Inside a wastegate actuator, the return spring needs a seat and the piston needs an outer stop; one part, 100,000 a year, is to be both. It rests on a flat nylon flange of 17.5 mm radius, the datum, with two 10.5 mm round notches centred 16.75 mm from the axis, round a boss 15 mm across and 4.7 mm high, within a 46.5 mm bore. The spring is 34 mm outside, of 3.2 mm wire, and pushes with up to 211 N; the piston's rim lands at 20 to 21.2 mm radius, 6 mm above the datum, and the two together reach 312 N. An 8 mm rod passes through on the axis, tilting 2.5° each way about a point 2.5 mm up, and the space breathes damp, salty air.

The spring belongs low, to save length, and the stop belongs 6 mm up and further out, so I fold one 0.8 mm DC01 sheet into both. A trough of 17.8 mm radius takes the spring with 0.8 mm round it. The coils stand over the nylon flange; the sheet bridges its notches.

Outside the trough the sheet rises to a ring whose flat top meets the piston's rim. A turned-down flange, 45.9 mm across, keeps the plate central within 0.3 mm a side. It ends 0.5 mm above the trough's underside, so only the trough rests on anything. The ring overhangs the nylon, so the stop load needs a proof test.

In the middle the sheet rises over the boss with 0.25 mm a side. Its 10.5 mm hole clears the tilted rod and passes air. The walls run along the axis without undercuts, so the plate draws in stages, outward from the middle. It is zinc plated against the damp.

CAD program (OpenSCAD, mm):

```openscad
// Spring plate. From the middle: the nest over the boss, the spring's trough, the stop ring, the centring flange.

$fn = 96;

CAN_R = 24.25;
SHELL_T = 1;
ROD_HOLE_D = 10.5;  // leaves the rod room to rock

// spring plate
CUP_T = 0.8;
RING_H = 6;
NEST_R = 7.75;
TROUGH_R = 17.8;

// its flange clears the bore, and ends above its trough, by these
RING_PLAY = 0.3;
RING_LIFT = 0.5;
BORE_R = CAN_R - SHELL_T;

roof = RING_H - CUP_T;
ring = TROUGH_R + CUP_T;
rim = BORE_R - RING_PLAY - CUP_T;

// quarter bends of the sheet: inner and outer radius
bend_in = CUP_T;
bend_out = 2 * CUP_T;

// points of an arc about c, from angle a to angle b
function arc(c, r, a, b) =
    let (n = ceil($fn * abs(b - a) / 360))
    [for (i = [0 : n]) let (t = a + (b - a) * i / n) c + r * [cos(t), sin(t)]];

module plate() {
    nest_top = [NEST_R - CUP_T, roof - CUP_T];
    trough_in = [NEST_R + 2 * CUP_T, 2 * CUP_T];
    trough_out = [ring - 2 * CUP_T, 2 * CUP_T];
    ring_top = [ring + CUP_T, roof - CUP_T];
    rim_top = [rim - CUP_T, roof - CUP_T];

    rotate_extrude()
        polygon(concat(
            // the underside, from the rod hole outwards
            [[ROD_HOLE_D / 2, roof]],
            arc(nest_top, bend_in, 90, 0),
            arc(trough_in, bend_out, 180, 270),
            arc(trough_out, bend_out, 270, 360),
            arc(ring_top, bend_in, 180, 90),
            arc(rim_top, bend_in, 90, 0),
            [[rim, RING_LIFT]],
            // the upper side, back to the rod hole
            [[rim + CUP_T, RING_LIFT]],
            arc(rim_top, bend_out, 0, 90),
            arc(ring_top, bend_out, 90, 180),
            arc(trough_out, bend_in, 360, 270),
            arc(trough_in, bend_in, 270, 180),
            arc(nest_top, bend_out, 0, 90),
            [[ROD_HOLE_D / 2, RING_H]]
        ));
}

plate();
```
